Where a flat five-wire lead leaves a model car's servo, the wires need protection from the case's edge and the opening needs closing.

- The ribbon is five 0.85 mm cores side by side, 4.25 mm wide.
- It leaves through a notch 5.6 mm wide and 2.4 mm high in a 1 mm plastic wall. The notch is open on one long side until a flat cover closes it.
- Inside, up to 3 mm behind the wall is free, and the floor lies 2 mm below the notch's centre.
- A hard bead on the ribbon, 6.6 x 3 mm, will bear on this part from inside when someone pulls the lead.
- The lead is bent by hand at fitting and shaken in use, in dust and damp.
- 200,000 are needed a year.

The notch is open on one side, so the boot can slide in sideways with a groove that catches the wall. Its neck is 0.4 mm larger than the notch both ways, and the cover squeezes it shut against dust.

Inside, a 7 x 3.5 mm flange, 0.9 mm thick, is wider than the notch and takes the bead's push. Outside, a 6.4 x 3.3 mm collar hides the edge. From there a sleeve tapers to 5.3 x 2.5 mm at 5 mm from the wall, so it gets more flexible toward its end and spreads the ribbon's bend. The mouth is widened to 4.4 x 1.2 mm over its last 0.6 mm, so a sharply bent ribbon leans on two edges instead of one. Both are square, but soft enough to spare the wires.

TPE is soft enough to squeeze and moulds like any thermoplastic. A slide forms the slot, which is the ribbon's own size.

CAD program (CadQuery, mm):

```python
"""Boot. Along Z from the case's outer wall; the ribbon's width lies along X."""

import cadquery as cq

WALL = 1
FIT = 0.1
CORE_D, CORES = 0.85, ("brown", "#e8a01e", "white", "red", "black")  # 28 AWG ribbon, its colours in order across the width
BOOT_L = 5
BOOT_ROOT, BOOT_TIP, BOOT_COLLAR, COLLAR_L = (5.8, 2.8), (5.3, 2.5), (6.4, 3.3), 1.4
BOOT_NOTCH, BOOT_FLANGE, BOOT_FLANGE_L, BOOT_SQUEEZE = (5.6, 2.4), (7, 3.5), 0.9, 0.4  # the neck is so much larger than its notch
BOOT_MOUTH, BOOT_MOUTH_L, BOOT_MOUTH_R = (4.4, 1.2), 0.6, 0.4


def level(z):
    return cq.Workplane("XY", origin=(0, 0, z))


def rounded(size, radius):
    return cq.Sketch().rect(*size).vertices().fillet(radius)


collar = level(0).placeSketch(rounded(BOOT_COLLAR, 0.7)).extrude(COLLAR_L).faces(">Z").edges().fillet(0.3)
sleeve = (
    level(COLLAR_L)
    .placeSketch(
        rounded(BOOT_ROOT, 0.4),
        rounded(BOOT_TIP, 0.4).moved(cq.Location((0, 0, BOOT_L - COLLAR_L))),
    )
    .loft()
)
boot = collar.union(sleeve).faces(">Z").edges().fillet(0.2)

# neck and inner flange catch the case's wall
neck = level(-WALL - FIT).box(*[size + BOOT_SQUEEZE for size in BOOT_NOTCH], WALL + FIT, centered=(True, True, False))
flange = level(-WALL - FIT).placeSketch(rounded(BOOT_FLANGE, 0.7)).extrude(-BOOT_FLANGE_L)
boot = boot.union(neck).union(flange)

ribbon = level(0).slot2D(len(CORES) * CORE_D, CORE_D).extrude(BOOT_L, both=True)
mouth = level(BOOT_L).placeSketch(rounded(BOOT_MOUTH, BOOT_MOUTH_R)).extrude(-BOOT_MOUTH_L)

result = boot.cut(ribbon).cut(mouth)
```
